Design the cover of a survey boat's battery hatch. It lies on a flat plastic deck, in salt spray, and crews kneel and drag ropes over it, so the top should be smooth and free of sharp edges. We build 150 a year.

From an origin at the stem, x aft: the opening runs from x 141 to 259, and the gasket's recess from x 121 to 279. An antenna base ends at x 116, and connectors begin at x 285. The deck's side edges are arcs of 552 mm radius centred at x 455, 342 mm beyond the centre line; stay inside them. M4 nuts with 10 mm heads, flush with the deck, stand at x 130 and 270 on the centre line and at x 266, y ±148. A 6 mm wide sponge gasket pushes up with some 0.12 N/mm. Two stiffening angles will be fixed underneath, and must not show on top.

A flat cover in these numbers needs no tool: I laser-cut it from 5052 sheet, which stands salt water, and anodise it.

The plate runs from x 119 to 281. That covers the recess all round and leaves 3 mm to the antenna base and 4 mm to the connectors. Its sides follow the deck's edge 8 mm inside it, and the corners are rounded to 60 mm in front and 24 mm behind.

The angles underneath carry the bending, so 2.5 mm is thick enough and the cover looks nearly flush. A 0.4 mm chamfer breaks the top edge for ropes and knees. The only holes are four of 4.5 mm for the M4 screws. I leave the plate unpierced over the angles, since they can hang from studs welded to the underside.

The part in FreeCAD (millimetres):

```python
"""Fore plate."""

import math
import FreeCAD as App
import Part
from FreeCAD import Vector

HALF_BEAM = 250
NOSE_R, SHOULDER_X = 97, 455  # plan at the chine: a round stem, and long shoulders that run into parallel sides
DECK_IN = 40
SHOULDER_R = ((SHOULDER_X - NOSE_R) ** 2 / (HALF_BEAM - NOSE_R) + HALF_BEAM + NOSE_R) / 2
HATCH_T = 2.5
LAND = 22
HATCH_BREAK = 0.4  # chamfer of a hatch plate's top edge
FORE_X0, FORE_X1, FORE_MARGIN, FORE_FRONT_R, FORE_BACK_R = 119, 281, 8, 60, 24
FORE_CORNER_SCREW = (266, 148)  # a cap screw in each aft corner; two low button heads stand on the centre line, one in front and one behind
CLEAR = {3: 3.4, 4: 4.5, 5: 5.5, 6: 6.6, 8: 9, 12: 12.2, 16: 16.25}  # clearance holes
UP = Vector(0, 0, 1)
SIDES = (-1, 1)
BUTTON_SCREWS = [(FORE_X0 + LAND / 2, 0), (FORE_X1 - LAND / 2, 0)]
FORE_SCREWS = [*BUTTON_SCREWS, *[(FORE_CORNER_SCREW[0], s * FORE_CORNER_SCREW[1]) for s in SIDES]]


def fore_outline():
    """The fore plate's edge."""
    r = SHOULDER_R - DECK_IN - FORE_MARGIN
    shoulder_y = HALF_BEAM - SHOULDER_R  # centre of the shoulder's arc

    # centres of the corner arcs, tangent to the shoulder and to the straight ends
    front_x, back_x = FORE_X0 + FORE_FRONT_R, FORE_X1 - FORE_BACK_R
    front_y = shoulder_y + math.sqrt((r - FORE_FRONT_R) ** 2 - (SHOULDER_X - front_x) ** 2)
    back_y = shoulder_y + math.sqrt((r - FORE_BACK_R) ** 2 - (SHOULDER_X - back_x) ** 2)
    front_angle = math.atan2(front_y - shoulder_y, front_x - SHOULDER_X)
    back_angle = math.atan2(back_y - shoulder_y, back_x - SHOULDER_X)

    def side(s):
        """The three arcs of one side, from front to back."""
        def on_arc(x, y, radius, angle):
            return Vector(x + radius * math.cos(angle), s * (y + radius * math.sin(angle)), 0)

        front_end = on_arc(SHOULDER_X, shoulder_y, r, front_angle)
        shoulder_mid = on_arc(SHOULDER_X, shoulder_y, r, (front_angle + back_angle) / 2)
        back_end = on_arc(SHOULDER_X, shoulder_y, r, back_angle)
        front_mid = on_arc(front_x, front_y, FORE_FRONT_R, (math.pi + front_angle) / 2)
        back_mid = on_arc(back_x, back_y, FORE_BACK_R, back_angle / 2)
        return [
            Part.Arc(Vector(FORE_X0, s * front_y, 0), front_mid, front_end).toShape(),
            Part.Arc(front_end, shoulder_mid, back_end).toShape(),
            Part.Arc(back_end, back_mid, Vector(FORE_X1, s * back_y, 0)).toShape(),
        ]

    front = Part.LineSegment(Vector(FORE_X0, front_y, 0), Vector(FORE_X0, -front_y, 0)).toShape()
    back = Part.LineSegment(Vector(FORE_X1, -back_y, 0), Vector(FORE_X1, back_y, 0)).toShape()
    return Part.Face(Part.Wire([front, *side(-1), back, *reversed(side(1))]))


outline = fore_outline()
plate = outline.extrude(UP * HATCH_T)
top_edges = [e for e in plate.Edges if e.BoundBox.ZMin > HATCH_T - 0.01]
plate = plate.makeChamfer(HATCH_BREAK, top_edges)
for x, y in FORE_SCREWS:
    plate = plate.cut(Part.makeCylinder(CLEAR[4] / 2, HATCH_T + 2, Vector(x, y, -1)))

result = plate
Part.show(result)
```
